- Closes an outer corner between two cover panels of a floor-standing machine; people walk past it.
- Datum: the upright line where the panels' outer faces would meet.
- Each panel ends 105.5 mm from that line.
- On one face, a raised cover lies flat against the post, from the panel to 45 mm from the line.
- A flat plate closes the top at 670 mm above the floor, and another the foot at 190. Both will be joined to the post.
- The machine's frame has its corner 55 mm inside both faces.
- It must take a kick of about 500 N.
- 400 a year.

A sharp corner at shin height would hurt people and lose its coating. Two 45 degree bends replace it with a flat 64 mm wide. This flat starts 45 mm from the corner line, the most that the raised cover allows.

Both legs run on to 105 mm, which leaves a 0.5 mm joint to each panel. The height of 480 fills the space between the two closing plates, so both can be welded along the post's edges and stiffen it against a kick.

The blank is 1.5 mm DC01, which folds cleanly to a 1.5 mm inner radius. It is laser cut, bent twice, and powder coated after welding.

The part in CadQuery (millimetres):

```python
"""Corner post."""

import math
import cadquery as cq

FRAME_TOP = 670
THIN = 1.5
SKIRT_LOW = 190
POST_LEG, POST_CHAMFER = 105, 45

POST_OUTLINE = [(0, POST_LEG), (0, POST_CHAMFER), (POST_CHAMFER, 0), (POST_LEG, 0)]

# The inner face's corners, one sheet thickness inside the outline
inner = POST_CHAMFER + THIN * math.tan(math.radians(22.5))
POST_INSIDE = [(POST_LEG, THIN), (inner, THIN), (THIN, inner), (THIN, POST_LEG)]

post = (
    cq.Workplane("XY", origin=(0, 0, SKIRT_LOW))
    .polyline(POST_OUTLINE + POST_INSIDE)
    .close()
    .extrude(FRAME_TOP - SKIRT_LOW)
)

# Bends: inside radius THIN, outside radius 2 * THIN
post = (
    post.edges("|Z")
    .filter(lambda e: POST_CHAMFER + THIN < e.Center().x + e.Center().y < POST_LEG - THIN)
    .fillet(THIN)
)
post = (
    post.edges("|Z")
    .filter(lambda e: e.Center().x + e.Center().y < POST_CHAMFER + THIN)
    .fillet(2 * THIN)
)

result = post
```
